Small brushed motors in a floor robot, turning at up to 8,400 rpm, each need this first gear on their shaft to drive a moulded acetal gear of 48 teeth, module 0.5, 20° pressure angle and profile shift −0.4, whose axis is 15 mm away. Measured from the motor's face, a boss ends at 1.7 mm, the shaft is 2 mm in diameter, knurled to 2.04 from 2.2 to 6.6 mm, and ends at 6.9 mm, and the driven teeth lie between 2.8 and 5.6 mm. The peak torque is 8.3 N mm, in grease inside a closed case; 400,000 are needed a year.

A centre distance of 15 mm at module 0.5 means 60 teeth in all, so the pinion has 12 and the stage gives 4:1. Twelve plain teeth would be undercut: at 20° they need a shift of at least (17 − 12)/17 = 0.29. I use +0.4, which also cancels the gear's −0.4 and keeps the centre distance.

The tooth load is small, 8.3/3 = 2.8 N. The grip on the shaft matters more, as a plastic bore would relax on the knurl. Free-cutting brass holds it, and 400,000 a year can be turned and reamed from bar quickly, then hobbed on the bore so that the teeth run true. The bore is 2.0 mm, with 1.6 mm of metal between it and the tooth roots.

At 4.4 mm long the pinion covers the whole knurl and overlaps the driven teeth by 0.6 mm on one side and 1 mm on the other.

CAD program (CadQuery, mm):

```python
"""Pinion. z = 0 is its end toward the motor, 2.2 mm from the motor's face."""

import math
import cadquery as cq

FINE = 0.5
SHIFT = 0.4
BACKLASH = 0.1
PINION_T = 12
PINION_L = 4.4
MOTOR_SHAFT = 2


def step(length, angle):
    return length * math.cos(math.radians(angle)), length * math.sin(math.radians(angle))


def teeth(count, module, shift):
    """Involute teeth at 20 degrees, one of them on +x."""
    pitch, angle = module * count / 2, math.radians(20)
    base, tip, root = pitch * math.cos(angle), pitch + module * (1 + shift), pitch - module * (1.25 - shift)
    thick = module * (math.pi / 2 + 2 * shift * math.tan(angle) - BACKLASH)

    def half(r):
        roll = math.acos(min(1, base / r))
        return math.degrees(thick / 2 / pitch + math.tan(angle) - angle - math.tan(roll) + roll)

    middle_r = (base + tip) / 2
    outline = cq.Workplane("XY").moveTo(*step(base, -half(base)))
    for k in range(count):
        middle = 360 * k / count
        following = middle + 360 / count
        outline = (
            outline
            .threePointArc(step(middle_r, middle - half(middle_r)), step(tip, middle - half(tip)))
            .lineTo(*step(tip, middle + half(tip)))
            .threePointArc(step(middle_r, middle + half(middle_r)), step(base, middle + half(base)))
            .lineTo(*step(root, middle + half(base)))
            .lineTo(*step(root, following - half(base)))
            .lineTo(*step(base, following - half(base)))
        )
    return outline.close()


result = (
    teeth(PINION_T, FINE, SHIFT)
    .extrude(PINION_L)
    .faces(">Z")
    .workplane(origin=(0, 0, 0))
    .hole(MOTOR_SHAFT)
)
```
